One of two upright frame plates in a prosthetic hand; it carries the grip linkage. Positions are (x, z) in mm in the hand, which leans 6 degrees sideways on the wrist; x = 0 is the wrist's axis, and z = 0 is where the hand's middle plane crosses it.

- Room: 16.5 to 18 mm from the hand's middle plane, towards the thumb; the palm's cover seats on the outer face.
- Foot, on the wrist spigot's head, z = 3.3: 3 mm dowels at x = ±8.5, M3 at ±3.2; dowel pitch varies slightly.
- Bushes: 10 mm at (-10, 54), 7 mm at (14, 28).
- Finger axle: 6 mm at (-6.5, 89). Thumb axle at (28.8, 84.2), hexagon 6 mm across flats, 260 N.
- Riveted shanks: 4 mm at (21, 45), 200 N, and (16.9, 79.9); 5 mm at (4.1, 21.0). The first is spread on the outer face, the other two on the inner.
- M3: (-10.5, 73.5), (-16.3, 14), (18.3, 12.1).
- A 4.9 mm post circles (-10, 54) at radius 18.5 from -9 to -78 degrees; stop it at -9.
- A 3 mm pin at (14.5, 20) moves 3.4 mm towards +x.
- Light, rustproof; 300 yearly.

Everything lies in one plane, so a flat plate does the job. Hard-rolled 301 strip yields at 1,100 MPa and resists sweat. The plate is 1.5 mm thick. Beside a rivet's countersink 1 mm is left, where 200 N bears with 200 / (4 × 1) = 50 MPa.

The laser cuts the outline and windows. Bush seats, the finger axle's hole, rivet holes and dowel holes are reamed, and the thumb axle's hexagon is broached. One dowel hole is round. The other is a slot, 3.03 × 3.4 mm, so the plate goes on whatever the dowels' pitch.

The edge runs in tangent curves from eye to eye, with an arm out to the thumb. Windows take out weight where nothing bears. The middle one follows the moving post, and its top edge is the stop at -9 degrees, so no extra stop is needed. A short slot clears the 3 mm pin. The three rivet holes are countersunk 0.5 mm, so the spread ends finish flush.

The model, in CadQuery:

```python
"""Outer plate. The frame plate on the thumb's side, with the arm that carries the thumb and its stop. The top of its middle window stops the drive post when the hand is open.
Drawn flat: y here is the brief's z; z = 0 here is the outer face, and z runs inwards."""

import math
import cadquery as cq

TILT = 6
FINGER_PIVOT, THUMB_PIVOT = cq.Vector(-6.5, 89), cq.Vector(28.8, 84.2)
SIDE_GAP = 0.3
COVER_SCREWS = [cq.Vector(-16.3, 14), cq.Vector(18.3, 12.1)]
PLATE_EAR_R = 3.1
PLATE_T = 1.5
PLAY = 0.1
FRAME_Y = 16.5  # the inner faces of the two frame plates lie this far each side of the hand's middle plane
FOOT_SCREW_X, FOOT_DOWEL_X, FOOT_Z, FOOT_R = 3.2, 8.5, 5, 4  # in the wrist spigot's head, FOOT_Z up the wrist's axis: the dowels take the wrist's moment
FOOT_SLOT_L = 3.4
FOOT_SLOT_FIT = 0.03
LEVER_PIVOT, PAWL_PIVOT, TAB_PIVOT, SPRING_BAR = cq.Vector(-10, 54), cq.Vector(21, 45), cq.Vector(14, 28), cq.Vector(-10.5, 73.5)
GRIP_OPEN = -30
LOCK_OFF = 28
FINGER_PIN_R, FINGER_PIN_ANGLE, FINGER_LINK_L, FINGER_CRANK_R = 18.5, -39, 31, 23
THUMB_PIN_R, THUMB_PIN_ANGLE, THUMB_LINK_L, THUMB_CRANK_R = 12, 58, 29.5, 16
HUB_R = 5.5
PAWL_PIN_R = 8
PAWL_PIN_ANGLE = -86.5
AXLE_D = 6
AXLE_FLATS = 6
SHAFT_D = 8
SHAFT_END_D = 4
BUSH_WALL = 1
PAWL_D = 5
PIN_D = 3
RIVET_D = 4
SINK = 0.5  # depth of the countersink that a rivet is spread into
DRIVE_D = 5
STRUT_W = 8.6
RAIL_W = 1.7
THUMB_STOP_D, THUMB_STOP_LEAD, THUMB_STOP_EYE_R = 5.5, 1, 4.2  # the lead is how far the stop stands short of the thumb link's pin when the hand is open
DETENT_BAR_D = 10
DETENT_FLATS = 6
DETENT_ANGLE = 215
DETENT_SEAT_D = 5
CAM_R = 7
CAM_NOSE_R = 0.8
HORN_L = 10.5
HORN_R = 1.5
COLLAR_OF_PLUNGER = (6.5, 1)
BALL_D = 5
BALL_OUT = 1
OUTER_BACK_R = 60
NECK_R = 20
ANKLE_R = 4
SADDLE_R = 3
BRIDGE = ((2.6, 84.5), -4)
KNUCKLE_R, BAR_EYE_R, WINDOW_R, STOP_SPAN = 5, 3.8, 1.5, (10.5, 24.5)  # the last: radii between which a window's edge stops the drive post
OUTER_WINDOWS = [[(-3, 9.5), (6.5, 9.5), (8.5, 13.3), (-0.5, 13.3)], [(-2, 60.5), (22, 57), (24.5, 68), (21, 73.5), (-1.5, 75), (-7.5, 66)]]
POST_WINDOW = [(-4, 45.5), (-10, 44), (-9.5, 30), (-9.5, 19), (-7.5, 16), (-3, 26.5), (6.5, 32), (11.5, 36), (14.5, 36.5)]
CLEARANCE = {3: 3.2, 4: 4.3}


def polar(r, angle):
    return cq.Vector(r * math.cos(math.radians(angle)), r * math.sin(math.radians(angle)))


def bearing(v):
    return math.degrees(math.atan2(v.y, v.x))


def turned(v, angle):
    return polar(v.Length, bearing(v) + angle)


def reach(pivot, r, pin, length, side):
    """The end of a crank of radius r that a link of that length joins to the pin."""
    way = pin - pivot
    return pivot + polar(r, bearing(way) + side * math.degrees(math.acos((r * r + way.Length**2 - length**2) / (2 * r * way.Length))))


def linkage(grip):
    """The four link pins when the lever has turned so far: finger side and thumb side, each at the lever and at the crank."""
    finger, thumb = LEVER_PIVOT + polar(FINGER_PIN_R, FINGER_PIN_ANGLE - grip), LEVER_PIVOT + polar(THUMB_PIN_R, THUMB_PIN_ANGLE - grip)
    return finger, reach(FINGER_PIVOT, FINGER_CRANK_R, finger, FINGER_LINK_L, 1), thumb, reach(THUMB_PIVOT, THUMB_CRANK_R, thumb, THUMB_LINK_L, 1)


OPEN_RIVET, OPEN_PIN = linkage(GRIP_OPEN)[2:]
THUMB_STOP = OPEN_PIN + turned(cq.Vector(-THUMB_STOP_LEAD, (STRUT_W + SIDE_GAP + THUMB_STOP_D) / 2 + RAIL_W + PLAY), bearing(OPEN_PIN - OPEN_RIVET))
PAWL_PIN = TAB_PIVOT + polar(PAWL_PIN_R, PAWL_PIN_ANGLE)
LOCK_CREST = LOCK_OFF / 2
BALL_R = CAM_R * math.cos(math.radians(LOCK_CREST)) + math.sqrt((CAM_NOSE_R + BALL_D / 2) ** 2 - (CAM_R * math.sin(math.radians(LOCK_CREST))) ** 2)
PLUNGER_R = BALL_R - BALL_D / 2 + BALL_OUT
DETENT_BAR = TAB_PIVOT + polar(PLUNGER_R + COLLAR_OF_PLUNGER[1] + DETENT_FLATS / 2, DETENT_ANGLE)
HORNS = [turned(reach(TAB_PIVOT, HORN_L, DETENT_BAR, DETENT_BAR_D / 2 + HORN_R, side) - TAB_PIVOT, turn) for side, turn in ((1, 0), (-1, -LOCK_OFF))]


def feet(side, x=FOOT_SCREW_X):
    """The two screws, or the two dowels, that hold a frame plate to the spigot."""
    z = FOOT_Z / math.cos(math.radians(TILT)) - side * FRAME_Y * math.tan(math.radians(TILT))
    return [cq.Vector(-x, z), cq.Vector(x, z)]


def belt(*circles):
    """The outline of a belt laid anticlockwise round circles (centre, radius); it passes those of negative radius on the other side."""
    runs = []
    for (a, ra), (b, rb) in zip(circles, circles[1:] + circles[:1]):
        a, b = cq.Vector(a), cq.Vector(b)
        out = polar(1, bearing(b - a) - math.degrees(math.acos((ra - rb) / (b - a).Length)))
        runs.append((a + out * ra, b + out * rb))
    start = runs[0][0]
    outline = cq.Workplane("XY").moveTo(start.x, start.y)
    for (_, q), (r, _) in zip(runs, runs[1:] + runs[:1]):
        outline = outline.lineTo(q.x, q.y)
        if (r - q).Length > 1e-6:
            outline = outline.tangentArcPoint(r, relative=False)
    return outline.close()


def hollow(a, b, r, spare=0.4):
    """The circle that hollows a belt between two of its circles; the larger its radius, the shallower."""
    (p, ra), (q, rb) = a, b
    return reach(cq.Vector(p), ra + r + spare, cq.Vector(q), rb + r + spare, -1), -r


def plate_bores(side):
    """The reamed holes of the frame plate on that side: centre and diameter."""
    seats = [(LEVER_PIVOT, SHAFT_D + 2 * BUSH_WALL), (TAB_PIVOT, PAWL_D + 2 * BUSH_WALL), (FINGER_PIVOT, AXLE_D)] if side > 0 else [(LEVER_PIVOT, SHAFT_END_D + 2 * BUSH_WALL)]
    return seats + [(dowel, PIN_D) for dowel in feet(side, FOOT_DOWEL_X)]


def foot_slot(side):
    """The front dowel's hole is drawn out along the line of the two dowels, so that a plate goes on whatever their pitch."""
    centre, r = feet(side, FOOT_DOWEL_X)[1], (PIN_D + FOOT_SLOT_FIT) / 2
    return belt(*((centre + cq.Vector(end * (FOOT_SLOT_L / 2 - r), 0), r) for end in (-1, 1)))


def window(corners):
    return cq.Workplane("XY").polyline(corners).close().offset2D(WINDOW_R)


def sink(centre, d, z, way):
    """The countersink that a rivet's end is spread into, in the face at z that looks that way."""
    return cq.Solid.makeCone(d / 2 + SINK, d / 2, SINK, cq.Vector(centre.x, centre.y, z), cq.Vector(0, 0, -way))


def pawl_lift():
    """How far the lifter's horn has turned the pawl when the lock is off."""
    push, tail = bearing(HORNS[0]) + LOCK_OFF + 90, PAWL_PIN - PAWL_PIVOT
    return push - math.degrees(math.acos((HORN_R + PIN_D / 2 - (PAWL_PIVOT - TAB_PIVOT).dot(polar(1, push))) / tail.Length)) - bearing(tail)


PLATE_RIVETS = [(PAWL_PIVOT, RIVET_D, 0, -1), (DETENT_BAR, DETENT_SEAT_D, PLATE_T, 1), (THUMB_STOP, RIVET_D, PLATE_T, 1)]
KNUCKLE, BAR_EYE = (FINGER_PIVOT, KNUCKLE_R), (SPRING_BAR, BAR_EYE_R)
NECK, PAWL_PIN_LIFTED = [KNUCKLE, hollow(KNUCKLE, BAR_EYE, NECK_R, PLAY), BAR_EYE], PAWL_PIVOT + turned(PAWL_PIN - PAWL_PIVOT, pawl_lift())


def outer_outline():
    (heel, toe), (back_ear, front_ear) = ((foot, FOOT_R) for foot in feet(1, FOOT_DOWEL_X)), ((screw, PLATE_EAR_R) for screw in COVER_SCREWS)
    thumb, stop, boss = (THUMB_PIVOT, HUB_R), (THUMB_STOP, THUMB_STOP_EYE_R), (LEVER_PIVOT, SHAFT_D - 0.5)
    return belt(heel, toe, hollow(toe, front_ear, ANKLE_R, PLAY), front_ear, thumb, hollow(thumb, stop, SADDLE_R, PLAY), stop, BRIDGE,
                *NECK, boss, hollow(boss, back_ear, OUTER_BACK_R), back_ear, hollow(back_ear, heel, ANKLE_R, PLAY))


stop = [LEVER_PIVOT + turned(cq.Vector(r, DRIVE_D / 2 - WINDOW_R), FINGER_PIN_ANGLE - GRIP_OPEN) for r in STOP_SPAN[::-1]]
plate = outer_outline().extrude(PLATE_T)
for corners in (*OUTER_WINDOWS, [*POST_WINDOW, *stop]):
    plate = plate.cut(window(corners).extrude(PLATE_T))
plate = plate.cut(belt((PAWL_PIN, PIN_D / 2 + 0.5), (PAWL_PIN_LIFTED, PIN_D / 2 + 0.5)).extrude(PLATE_T))
for centre, d in plate_bores(1) + [rivet[:2] for rivet in PLATE_RIVETS] + [(screw, CLEARANCE[3]) for screw in (*feet(1), SPRING_BAR, *COVER_SCREWS)]:
    plate = plate.cut(cq.Workplane("XY").moveTo(centre.x, centre.y).circle(d / 2).extrude(PLATE_T))
plate = plate.cut(foot_slot(1).extrude(PLATE_T))
plate = plate.cut(cq.Workplane("XY").moveTo(THUMB_PIVOT.x, THUMB_PIVOT.y).polygon(6, AXLE_FLATS / math.cos(math.radians(30))).extrude(PLATE_T))
for rivet in PLATE_RIVETS:
    plate = plate.cut(cq.Workplane(obj=sink(*rivet)))

result = plate
```
